A plastic energy chain brings a cable to a lift carriage. It hangs in a U behind the carriage's aluminium plate, which is 12.7 mm thick. We need the piece that holds the chain's moving end at the right distance from that plate.

The fixed leg of the U rests against a sheet whose face is 122.75 mm behind the plate. The chain is 15 mm high and bends to a radius of 38 mm, measured at the middle of its height, and both legs should hang straight.

The chain's end bracket is 22 mm wide and 50 mm long, with a 3 mm floor. It has two 4.5 mm holes on its centreline, 18 and 38 mm from its lower end. Chain and cable pull with less than 20 N. Two go into each machine, 40 a year.

The distance follows from the chain. Its U measures 15 + 2 x 38 = 91 mm across, so the moving end must stand 122.75 - 91 = 31.75 mm off the plate. That is a stock bar size, so a sawn length of 6061 flat bar, 31.75 x 22.225 mm, does the job with no milling.

The block is 50 mm long and just over 22 mm wide, so it backs the whole bracket. With under 20 N on it, strength plays no part.

Two 4.5 mm holes go right through, at 18 and 38 mm to match the bracket. One pair of M4 x 45 screws then clamps bracket and block together: 3 + 31.75 mm of grip leaves about 10 mm of thread in the plate. The block needs no threads of its own.

The part in FreeCAD (millimetres):

```python
"""Energy chain block."""

import FreeCAD as App
import Part
from FreeCAD import Vector

Y = Vector(0, 1, 0)
CLEAR = {3: 3.4, 4: 4.5, 5: 5.5, 6: 6.6, 8: 9, 10: 11}
LOOP_END = 50
LOOP_SCREWS = (18, 38)
LOOP_BLOCK = (22.225, 31.75)

block = Part.makeBox(LOOP_BLOCK[0], LOOP_BLOCK[1], LOOP_END, Vector(-LOOP_BLOCK[0] / 2, 0, 0))
holes = [Part.makeCylinder(CLEAR[4] / 2, LOOP_BLOCK[1], Vector(0, 0, z), Y) for z in LOOP_SCREWS]

result = block.cut(holes)
Part.show(result)
```
